We need a 10 litre chemical tank to hang under a spraying drone, 200 a year.

Datum: the underside of the battery tray, on the machine's centre line; x right, y back, z up. The tank hangs from four screws at x ±96, y ±102, z = 0. The legs stand at y ±86, with 360 mm between them at z = -37 and more below.

It fills from both sides through 54 mm necks with vented caps, at x ±206, y -125, z = 18. That is in front of the front legs, which reach forward to y = -96. The outlet fitting has a 25 mm spigot at x -36, y 64. A strainer reaches 85 mm below it and must stay 100 mm over the ground, which lies at z = -389. A 123 × 76 × 52 mm pump hangs from the underside on four screws, 40 × 62 mm apart.

Landings reach 3 g. Almost nothing may stay behind when it is pumped out.

HDPE resists the chemicals. At 200 a year I mould it by rotation, which gives a closed hollow body with its ducts in one piece from a simple two-part mould. The wall is 3 mm. The load is small: 170 mm of liquid at 3 g is 0.05 bar.

The body is 336 mm wide, which leaves 12 mm to each leg, and holds about 11.5 litres with its air space. Its floor falls to a small sump at the outlet, by about 15° or more from every side. The sump's underside is at z = -186, so the strainer ends 118 mm over the ground. The pump hangs under the front slope.

Two ducts leave the front corners, turn upward ahead of the legs and end at the necks. A shallow trough stiffens the flat top.

Moulded fixings would move with shrinkage. I mould only flat dimples, 23 mm across, where bosses for the screws are welded on later in a jig.

The model, in build123d:

```python
"""Tank. Filled with water and checked for leaks once its fittings are on. Here z is the height over the ground: the datum under the tray lies at z = 389."""

from build123d import *

LEG_Y = 86
HANGER_X = 96
HANGER_SCREW = 16
TANK_SCREWS = [(x * HANGER_X, y * (LEG_Y + HANGER_SCREW)) for x in (-1, 1) for y in (-1, 1)]
TANK_WALL, TANK_EDGE, TANK_SEAM_Z, TANK_CORNER = 3, 24, 352, (46, 62)
TANK_ROWS = [(263, 120, 60, 122), (316, 139, 135, 135), (TANK_SEAM_Z, 144, 138, 138)]  # height, half width, front and back inside the edge radius: 10 litres and an air space
SUMP_Z, SUMP_HALF, SUMP_CORNER = 227, 22, 0.1  # the floor falls to the outlet from every side, at 15 to 30 degrees ahead and sideways
TANK_TOP, TANK_BOTTOM = TANK_SEAM_Z + TANK_EDGE, SUMP_Z - TANK_EDGE
NECK_X = 206
NECK_Y = -125
DUCT_D, DUCT_TOP = 54, 407
DUCT_MOUTH = DUCT_D - 2 * TANK_WALL
ELBOW_R, DUCT_ROOT, DUCT_BLEND = 36, (85, 21), 4  # the duct starts inside the tank: x and radius
ELBOW_X, ELBOW_Z = NECK_X - ELBOW_R, TANK_SEAM_Z + ELBOW_R
TROUGH_R, TROUGH_DEPTH = 30, 6  # stiffens the top
BOSS_FLANGE = (20, 2.5)
BOSS_PLAY = 3
DIMPLE = 1
OUTLET_AT = (-36, 64)
OUTLET_SPIGOT = (25, 2.5)
PUMP_X = -17
PUMP_DOWN = 45
PUMP_SCREWS = [(x, y) for x in (-10, 30) for y in (-31, 31)]
UP = (Align.CENTER, Align.CENTER, Align.MIN)
X, Y, Z = Vector(1, 0, 0), Vector(0, 1, 0), Vector(0, 0, 1)


def rod(at, along, d, length, mode=Mode.ADD):
    with Locations(Plane(at, z_dir=along)):
        Cylinder(d / 2, length, align=UP, mode=mode)


def drill(at, along, d, depth):
    rod(at, along, d, depth, Mode.SUBTRACT)


def tank_face(low, high, side):
    """The outer skin over the slope between two rows' edges: its upper edge, the way up it, and the way out."""
    up = (high - low).normalized()
    out = up.cross(X) * side
    return high + out * TANK_EDGE, up, out


SLOPE_EDGE, SLOPE_UP, SLOPE_OUT = tank_face(Vector(PUMP_X, OUTLET_AT[1] - SUMP_HALF, SUMP_Z), Vector(PUMP_X, -TANK_ROWS[0][2], TANK_ROWS[0][0]), -1)
PUMP_SEAT = Plane(SLOPE_EDGE - SLOPE_UP * PUMP_DOWN - SLOPE_OUT * DIMPLE, x_dir=-X, z_dir=-SLOPE_OUT)
DIMPLES = [Plane((x, y, TANK_TOP - DIMPLE)) for x, y in TANK_SCREWS] + [Plane(PUMP_SEAT.from_local_coords(at), z_dir=SLOPE_OUT) for at in PUMP_SCREWS]


def tank_row(z, a, front, back, at=(0, 0), corner=1):
    cx, cy = (corner * size for size in TANK_CORNER)
    with BuildSketch(Plane((*at, z))) as row:
        Polygon((a, cy - front), (a, back - cy), (a - cx, back), (cx - a, back), (-a, back - cy), (-a, cy - front), (cx - a, -front), (a - cx, -front), align=None)
    return row.sketch


def tank_body(skin):
    """The tank as a solid, that far under its outer skin: a faceted hopper over a sump, and two ducts that rise to the filler necks."""
    with BuildPart() as body:
        loft([tank_row(SUMP_Z, SUMP_HALF, SUMP_HALF, SUMP_HALF, OUTLET_AT, SUMP_CORNER), *[tank_row(*row) for row in TANK_ROWS]], ruled=True)
        offset(amount=TANK_EDGE - skin, kind=Kind.ARC)
        drill((-NECK_X, 0, TANK_TOP - TROUGH_DEPTH + TROUGH_R), X, 2 * (TROUGH_R + skin), 2 * NECK_X)
        for s in (-1, 1):
            knee = Plane((s * ELBOW_X, NECK_Y, TANK_SEAM_Z), x_dir=-Z, z_dir=-s * X)
            with Locations(knee):
                Cone(DUCT_D / 2 - skin, DUCT_ROOT[1] - skin, ELBOW_X - DUCT_ROOT[0], align=UP)
            fillet(body.edges(Select.NEW), DUCT_BLEND + skin)
            with BuildSketch(knee) as bore:
                Circle(DUCT_D / 2 - skin)
            revolve(bore.sketch, Axis((s * ELBOW_X, NECK_Y, ELBOW_Z), -s * Y), 90)
            rod((s * NECK_X, NECK_Y, ELBOW_Z), Z, DUCT_D - 2 * skin, DUCT_TOP - ELBOW_Z - skin)
        floor = (BOSS_FLANGE[0] + BOSS_PLAY + skin) / 2
        with Locations(*[seat.offset(-skin) for seat in DIMPLES]):
            Cone(floor, floor + 2 * DIMPLE, 2 * DIMPLE, align=UP, mode=Mode.SUBTRACT)
    return body.part


with BuildPart() as tank:
    add(tank_body(0))
    add(tank_body(TANK_WALL), mode=Mode.SUBTRACT)
    for s in (-1, 1):
        drill((s * NECK_X, NECK_Y, DUCT_TOP), -Z, DUCT_MOUTH, TANK_WALL)
    drill((*OUTLET_AT, TANK_BOTTOM), Z, OUTLET_SPIGOT[0], 2 * TANK_WALL)

result = tank.part
```
